This cover closes a micro servo's gear box, holds its output bearing and mounts it on a panel; 60,000 a year. In mm, with heights from its seam and y from the centre, it meets a 22.5x11.5 case, R1, with lips 0.85 inside its edge; an 8x2 bearing at y 5.35, from 7.8 up, round a 5 shaft that is 4.8 above it; a 1.2 gear pin at y -0.65, to 9.1; wheels of 9.9 (to 1.8) and 9.6 (to 6.1) on the bearing's axis, 9.6 (to 3.5) and 3.5 (to 6.5) on the pin's; and four 1.2 screws at ±4.35, ±9.85, entering 3.4. The panel lies a grommet's flange below 1.5, with grommets 27.5 apart (neck 3.9, entry 2.4, groove 2), the bearing brings 73 N, a 1.2 pin at 6.8 on the shaft, reaching 4.8 out, must stop at ±90° from +y against 0.265 N m, and a 9x5.2x0.2 label lies on top.

The bearing and the gear pin must keep 6.0 mm between them, so one mould core forms both seats. PA6-GF30 is stiff enough for that and takes the screws' threads directly, in 1.0 mm pilot holes.

The bearing goes in from below, pressed into a 7.95 mm seat, up to a shoulder that touches only its outer ring. A round turret, 11.46 mm across, follows the output wheel and leaves about 0.7 mm of wall. Low down, the room opens to 10.25 mm for the larger wheel, and the side wall thins to about 0.6 mm there.

Two ribs stop the shaft's pin. They begin 4.03 mm from the axis, because the bearing has to pass them, so they overlap the pin by only 0.7 mm. The stop torque gives 265 / 4.4 = 60 N, about 76 MPa once they have bedded to the round pin: enough for a rare knock.

The tabs are 2 mm thick, with holes open to the ends for the grommets, and carry short ribs on top. The label has a 0.2 mm recess.

The part in build123d (millimetres):

```python
"""Top cover."""

import math
from build123d import *

ON = (Align.CENTER, Align.CENTER, Align.MIN)
SIDES = (-1, 1)
BODY_L, BODY_W, CORNER_R = 22.5, 11.5, 1.0
TOP_H = 5.9
DRAFT = 0.5
SMALL_R = 0.15
TOP_CHAMFER = 0.3
OUTPUT_Y = 5.35
TAB_Z, TAB_T, TAB_SPAN = 1.5, 2.0, 31.5
MOUNT_PITCH, MOUNT_D, MOUNT_SLOT = 27.5, 3.9, 2.4
RIB_X, RIB_W, RIB_H, RIB_SPAN = 4.95, 1.5, 0.9, 26.4
TURRET_D, TURRET_Z, LOBE_D, LOBE_BLEND = 11.46, 9.4, 6.1, 0.5
RING_D, RING_Z, SHAFT_HOLE_D = 9.2, 10.6, 5.2
BOSS_D, BRIDGE_W, BRIDGE_Z = 2.6, 2.5, 10.25
LABEL_W, LABEL_L, LABEL_R, LABEL_T, LABEL_Y, LABEL_GAP = 9.0, 5.2, 0.9, 0.2, -7.2, 0.1
SCREW_X = 4.35
SCREW_Y = 9.85
SCREWS = [(sx * SCREW_X, sy * SCREW_Y) for sy in SIDES for sx in SIDES]
STAGE_1, STAGE_2, STAGE_3, STAGE_4 = (7, 30), (8, 32), (9, 31), (9, 31)
MODULE = 0.3
PIN_Y = OUTPUT_Y - MODULE * sum(STAGE_4) / 2
WELL_Z = -0.4
PIN_D = 1.2
RUN_FIT = 0.03
PRESS_FIT = 0.02
HEAVY_PRESS = 0.03
LOCATE_FIT = 0.02
SEAT_FIT = 0.05
LEAD_IN = 0.3
MOUTH = 0.2
END_PLAY = 0.2
GEAR_B_PLAY = 0.15
SPINDLE_HOLE_D = 1.5
SPINDLE_D = SPINDLE_HOLE_D + PRESS_FIT
COLLAR_Z = -1.5
COLLAR_L = 1.0
GEAR_A = dict(wheel=STAGE_1, pinion=STAGE_2, foot=WELL_Z, z=-0.3, width=0.8, top=2.0, bore=PIN_D + RUN_FIT, seat=2.0, press=PRESS_FIT)
GEAR_B = dict(wheel=STAGE_2, pinion=STAGE_3, foot=COLLAR_Z + COLLAR_L, z=0.8, width=1.0, top=3.7, bore=SPINDLE_D + RUN_FIT, seat=2.2, press=PRESS_FIT)
GEAR_C = dict(wheel=STAGE_3, pinion=STAGE_4, foot=GEAR_A["top"], z=2.1, width=1.4, top=6.5, bore=PIN_D + RUN_FIT, seat=2.2, press=HEAVY_PRESS)
OUT_WHEEL_Z = GEAR_B["top"] + GEAR_B_PLAY
OUT_WHEEL_W = 2.25
BEARING_D = 8.0
BEARING_W = 2.0
BEARING_Z = 7.8
RELIEF_D = 7.2
RELIEF_H = 0.1
STOP_D = 1.2
WALL = 0.8
ROOF = 0.95
ROOM_R = 0.4
INSIDE_R = 0.25
POST_R = 1.5
SCREW_PITCH = 0.3
SCREW_HOLE_D = 1.3
PILOT_D = 1.0
PILOT_DEPTH = 4.4
POST_X, POST_Y = SCREW_X - POST_R, SCREW_Y - POST_R
TURRET_ROOM_D, LOBE_ROOM_D, PIN_BOSS_D, PIN_HOLE_TOP = 10.0, 4.5, 2.7, 9.6
WHEEL_ROOM_D, WHEEL_ROOM_H = 10.25, 2.3  # the walls give way to wheel B
STOP_RIB_L, STOP_RIB_GAP, STOP_RIB_BORE = 1.8, 0.2, 8.06


def top_rim(part):
    return part.faces().sort_by(Axis.Z)[-1].outer_wire().edges()


def pad(outline, height, edge=SMALL_R):
    """A drafted pad on a sketch, with its top edge rounded."""
    with BuildPart(mode=Mode.PRIVATE) as part:
        extrude(outline.sketch, height, taper=DRAFT)
        fillet(top_rim(part), edge)
    return part.part


def root_edges(part, z):
    """Where pads or holes meet the largest level face at z."""
    face = part.faces().filter_by(Plane.XY).filter_by_position(Axis.Z, z - 0.01, z + 0.01).sort_by(SortBy.AREA)[-1]
    return [edge for wire in face.inner_wires() for edge in wire.edges()]


def room_outline(flare=0.0):
    """The inside of the case at a seam."""
    with BuildSketch(mode=Mode.PRIVATE) as outline:
        RectangleRounded(BODY_W + 2 * (flare - WALL), BODY_L + 2 * (flare - WALL), ROOM_R + flare)
    return outline.sketch


def corner_outline(x, y, r, rows=SIDES):
    """Blocks in the corners of the case, from x and y outward into the walls."""
    wide, long = BODY_W / 2 - WALL / 3 - x, BODY_L / 2 - WALL / 3 - y
    with BuildSketch(mode=Mode.PRIVATE) as outline:
        with Locations(*[(sx * (x + wide / 2), sy * (y + long / 2)) for sx in SIDES for sy in rows]):
            Rectangle(wide, long)
        by_reach = outline.vertices().group_by(lambda v: abs(v.X) + abs(v.Y))
        fillet(by_reach[0], r)
        fillet(outline.vertices().group_by(lambda v: abs(v.X) + abs(v.Y))[-1], CORNER_R - WALL / 3)
    return outline.sketch


def tapered(outline, z, height, angle=DRAFT, edge=0.0):
    """An outline, laid at z and drawn up (or down, if height is negative); a positive angle narrows it on its way, and edge rounds its far end."""
    way = (0, 0, math.copysign(1, height))
    solids = []
    for face in (Pos(0, 0, z) * outline).faces():
        prism = Solid.extrude(face, (0, 0, height))
        prism = prism.draft(prism.faces().filter_by(Plane.XY, reverse=True), Plane((0, 0, z), z_dir=way), angle)
        solids.append(prism.fillet(edge, prism.faces().sort_by(Axis((0, 0, 0), way))[-1].edges()) if edge else prism)
    return solids


def turret_outline():
    """The turret round the output, and the lobe over the gear pin, blended into it."""
    with BuildSketch(mode=Mode.PRIVATE) as outline:
        with Locations((0, OUTPUT_Y)):
            Circle(TURRET_D / 2)
        with Locations((0, (OUTPUT_Y + PIN_Y) / 2)):
            SlotCenterToCenter(OUTPUT_Y - PIN_Y, LOBE_D, rotation=90)
        fillet(outline.vertices().filter_by_position(Axis.Y, PIN_Y + LOBE_BLEND, OUTPUT_Y - LOBE_BLEND), LOBE_BLEND)
    return outline.sketch


def turret():
    """Turret and lobe with their blend into the cover's top, ring, boss and bridge."""
    with BuildPart() as part:
        add(tapered(turret_outline(), TAB_Z, TURRET_Z - TAB_Z, edge=SMALL_R))
        with BuildSketch(Plane.XY.offset(TOP_H)):
            Rectangle(2 * BODY_W, 2 * BODY_L)
        extrude(amount=-ROOF)
        fillet(root_edges(part, TOP_H), SMALL_R)
        with BuildSketch(Plane.XY.offset(TURRET_Z), mode=Mode.PRIVATE) as ring:
            with Locations((0, OUTPUT_Y)):
                Circle(RING_D / 2)
        add(pad(ring, RING_Z - TURRET_Z))
        fillet(root_edges(part, TURRET_Z), SMALL_R)
        with BuildSketch(Plane.XY.offset(TURRET_Z), mode=Mode.PRIVATE) as boss:
            with Locations((0, PIN_Y)):
                Circle(BOSS_D / 2)
        add(pad(boss, RING_Z - TURRET_Z))
        with BuildSketch(Plane.XY.offset(TURRET_Z), mode=Mode.PRIVATE) as bridge:
            with Locations((0, (OUTPUT_Y + PIN_Y) / 2)):
                Rectangle(BRIDGE_W, OUTPUT_Y - PIN_Y)
        add(pad(bridge, BRIDGE_Z - TURRET_Z))
        # The blend ends at the cover's chamfer
        with BuildSketch(Plane.XY.offset(TAB_Z)):
            Rectangle(3 * BODY_W, 3 * BODY_L)
            RectangleRounded(BODY_W - 3 * TOP_CHAMFER, BODY_L - 3 * TOP_CHAMFER, CORNER_R, mode=Mode.SUBTRACT)
        extrude(amount=TOP_H + SMALL_R - TAB_Z, mode=Mode.SUBTRACT)
        add(tapered(turret_outline(), TAB_Z, TOP_H + SMALL_R - TAB_Z))
    return part.part


def top_skin():
    """The top cover's outside: gear box, tabs, ribs, turret and label recess."""
    with BuildPart() as skin:
        with BuildSketch():
            RectangleRounded(BODY_W, BODY_L, CORNER_R)
        extrude(amount=TAB_Z)
        with BuildSketch(Plane.XY.offset(TAB_Z)):
            RectangleRounded(BODY_W, BODY_L, CORNER_R)
        extrude(amount=TOP_H - TAB_Z, taper=DRAFT)
        chamfer(top_rim(skin), TOP_CHAMFER)
        # Tabs, with mounting holes that are open to the ends
        with BuildSketch(mode=Mode.PRIVATE) as tabs:
            RectangleRounded(BODY_W, TAB_SPAN, CORNER_R)
            with Locations(*[(0, side * MOUNT_PITCH / 2) for side in SIDES]):
                Circle(MOUNT_D / 2, mode=Mode.SUBTRACT)
            with Locations(*[(0, side * TAB_SPAN / 2) for side in SIDES]):
                Rectangle(MOUNT_SLOT, MOUNT_D, mode=Mode.SUBTRACT)
        add(tapered(tabs.sketch, TAB_Z, TAB_T, edge=SMALL_R))
        for side in SIDES:
            with BuildSketch(Plane.XY.offset(TAB_Z + TAB_T - SMALL_R), mode=Mode.PRIVATE) as rib:
                with Locations((side * RIB_X, 0)):
                    SlotOverall(RIB_SPAN, RIB_W, rotation=90)
            add(pad(rib, RIB_H + SMALL_R))
        add(turret())
        with BuildSketch(Plane.XY.offset(TOP_H)):
            with Locations((0, LABEL_Y)):
                RectangleRounded(LABEL_W + 2 * LABEL_GAP, LABEL_L + 2 * LABEL_GAP, LABEL_R + LABEL_GAP)
        extrude(amount=-LABEL_T, mode=Mode.SUBTRACT)
    return skin.part


skin = top_skin()
thrust_z = GEAR_C["top"] + END_PLAY
rib_z = OUT_WHEEL_Z + OUT_WHEEL_W + STOP_RIB_GAP
with BuildPart() as cover:
    add(skin)
    # Rooms for the reduction gears, the output wheel and the last pinion
    add(tapered(room_outline(), 0, TOP_H - ROOF, edge=INSIDE_R), mode=Mode.SUBTRACT)
    add(tapered(corner_outline(POST_X, POST_Y, POST_R), 0, TOP_H - ROOF, -DRAFT))
    for y, d, height in ((OUTPUT_Y, WHEEL_ROOM_D, WHEEL_ROOM_H), (OUTPUT_Y, TURRET_ROOM_D, BEARING_Z), (PIN_Y, LOBE_ROOM_D, thrust_z)):
        with Locations((0, y)):
            Cone(d / 2, d / 2 - height * math.tan(math.radians(DRAFT)), height, align=ON, mode=Mode.SUBTRACT)
    # The lobe is cored out round the boss of the gear pin, flush with the drafted room below, so that the core draws freely
    with BuildSketch(Plane.XY.offset(thrust_z)):
        with Locations((0, PIN_Y)):
            Circle(LOBE_ROOM_D / 2 - thrust_z * math.tan(math.radians(DRAFT)))
            Circle(PIN_BOSS_D / 2, mode=Mode.SUBTRACT)
            Rectangle(LOBE_D, LOBE_D, align=(Align.CENTER, Align.MIN), mode=Mode.SUBTRACT)
    extrude(amount=TURRET_Z - WALL - thrust_z, mode=Mode.SUBTRACT)
    # Seat of the MR85 bearing, with a shoulder for its outer ring alone
    seat = (BEARING_D - SEAT_FIT) / 2
    with Locations((0, OUTPUT_Y, BEARING_Z)):
        Cylinder(seat, BEARING_W, align=ON, mode=Mode.SUBTRACT)
        Cylinder(RELIEF_D / 2, BEARING_W + RELIEF_H, align=ON, mode=Mode.SUBTRACT)
        Cylinder(SHAFT_HOLE_D / 2, RING_Z - BEARING_Z, align=ON, mode=Mode.SUBTRACT)
        Cone(seat + MOUTH, seat, LEAD_IN, align=ON, mode=Mode.SUBTRACT)
    # Two ribs that the stop pin meets; they reach in as far as the bearing lets them
    with BuildSketch(Plane.XY.offset(rib_z)):
        with Locations((0, OUTPUT_Y)):
            Circle(TURRET_D / 2 - WALL / 2)
            Circle(STOP_RIB_BORE / 2, mode=Mode.SUBTRACT)
        with Locations((0, OUTPUT_Y - STOP_D / 2 - STOP_RIB_L / 2)):
            Rectangle(TURRET_D, STOP_RIB_L, mode=Mode.INTERSECT)
    extrude(amount=BEARING_Z + LEAD_IN - rib_z)
    # Upper seat of the gear pin
    with Locations((0, PIN_Y, thrust_z)):
        Cylinder((PIN_D + LOCATE_FIT) / 2, PIN_HOLE_TOP - thrust_z, align=ON, mode=Mode.SUBTRACT)
        Cone(PIN_D / 2 + MOUTH, PIN_D / 2, LEAD_IN, align=ON, mode=Mode.SUBTRACT)
    # Pilot holes of the case screws
    with Locations(*SCREWS):
        Cylinder(PILOT_D / 2, PILOT_DEPTH, align=ON, mode=Mode.SUBTRACT)
        Cone(SCREW_HOLE_D / 2, PILOT_D / 2, SCREW_PITCH, align=ON, mode=Mode.SUBTRACT)

result = cover.part
```
